A polishing machine stands on a welded steel cabinet, and this upright forms one of its corners. 800 are needed a year.

Sizes are taken from the cabinet's outer corner and from the upright's lower end.
- It stands on an 8 mm steel castor plate and carries a 6 mm steel deck, whose underside is 686 mm higher. Both are welded to it.
- Horizontal rails, 40 × 40 × 2 mm and up to 720 mm long, are welded to its two inner faces at the very top and bottom. This leaves 606 mm clear between them.
- Its outer faces are flush with the deck's edges.
- An M8 castor stem, 28 mm in from both outer faces, stands 4 mm above the castor plate.
- The machine weighs up to 130 kg and may rock onto two diagonal corners: 640 N each.
- A person pushing at deck height applies 300 N, shared by four uprights. Sway must stay below 0.5 mm.
- Indoor workshop, painted after welding.

Sway matters more than strength here, and the castor stem needs a hollow foot. Square tube answers both. A section of 40 × 40 × 2 mm matches the rails, so their faces lie flush.

Under 640 N the wall carries 640 / 294 = 2.2 MPa. The castor stem stands 8 mm off the upright's axis both ways, which adds 2 × 640 × 8 × 20 / 69,000 = 3.0 MPa. The sum, 5.2 MPa, is far below the steel's yield of 235 MPa.

For sway, each upright takes 75 N. The rails are no stiffer than the upright and bend with it, so the sum runs between the tubes' axes, 646 mm up and 760 mm across: 75 × 646² × (646 + 760) / (12 × 210,000 × 69,000) = 0.25 mm. That is half the limit, without counting the deck's help.

The stem comes up inside the tube, 10 mm from the nearest inner wall at its axis, and touches nothing.

S235 welds readily to deck and plate. The piece is sawn square to 686 mm and has no holes: everything that meets it is welded, so a stop on the saw is the only fixture needed.

The part in build123d (millimetres):

```python
"""Leg. It lies along X, with the origin at the middle of its length and section; its lower end is at x = -343."""

from collections import defaultdict
from build123d import *

CUT = Mode.SUBTRACT
PITCH = {3: 0.5, 4: 0.7, 5: 0.8, 6: 1, 8: 1.25}
CLEARANCE = {3: 3.4, 4: 4.5, 5: 5.5, 6: 6.6, 8: 9}
COUNTERBORE = {4: 8, 5: 9.5, 8: 15}
RIVET_NUT = {3: (5, 7), 4: (6, 9), 5: (7, 10)}  # hole, length as set
DRILL_POINT = 0.3  # length of a 118 degree point, in diameters
LEAD_IN = 0.5
DOWEL_SPARE = 0.5
DOWEL_LEAD = 0.3
REAMING = 0.2
HEIGHT = 700
PLATE_T, CASTOR_PLATE_T = 6, 8  # deck and castor plates
TUBE, TUBE_WALL, TUBE_R = 40, 2, 4
LEG_L = HEIGHT - PLATE_T - CASTOR_PLATE_T


def rod(d, zs, spots=((0, 0),), mode=Mode.ADD):
    with Locations(*[(s[0], s[1], sum(zs) / 2) for s in spots]):
        Cylinder(d / 2, abs(zs[1] - zs[0]), mode=mode)


def hole_size(hole):
    return CLEARANCE[hole.size] if hole.kind == "clear" else RIVET_NUT[hole.size][0] if hole.kind == "rivet" else hole.size


def drill(holes):
    """Cuts holes; those of one size are one feature."""
    alike = defaultdict(list)
    for h in holes:
        alike[h._replace(at=None, way=None)].append(Plane(h.at, z_dir=-h.way).location)
    for h, mouths in alike.items():
        radius = hole_size(h) / 2
        with Locations(*mouths):
            if h.sink:
                Cylinder(COUNTERBORE[h.size] / 2, 2 * h.sink, mode=CUT)
            rod(2 * radius, (-h.depth, 0), mode=CUT)
            if h.kind in ("seat", "dowel"):
                lead = LEAD_IN if h.kind == "seat" else DOWEL_LEAD
                Cone(radius - lead, radius + lead, 2 * lead, align=(Align.CENTER, Align.CENTER, Align.MAX), mode=CUT)
            if h.kind == "dowel" and not h.through:
                rod(h.size - REAMING, (-h.depth - DOWEL_SPARE, 0), mode=CUT)
            if h.kind == "tap" and not h.through:
                core, floor = h.size - PITCH[h.size], h.depth + 3 * PITCH[h.size]
                rod(core, (-floor, 0), mode=CUT)
                with Locations((0, 0, -floor)):
                    Cone(0, core / 2, DRILL_POINT * core, align=(Align.CENTER, Align.CENTER, Align.MAX), mode=CUT)


length = LEG_L
holes = ()

with BuildPart() as piece:
    with BuildSketch(Plane.YZ):
        RectangleRounded(TUBE, TUBE, TUBE_R)
        RectangleRounded(TUBE - 2 * TUBE_WALL, TUBE - 2 * TUBE_WALL, TUBE_R - TUBE_WALL, mode=CUT)
    extrude(amount=length / 2, both=True)
    drill(holes)

result = piece.part
```
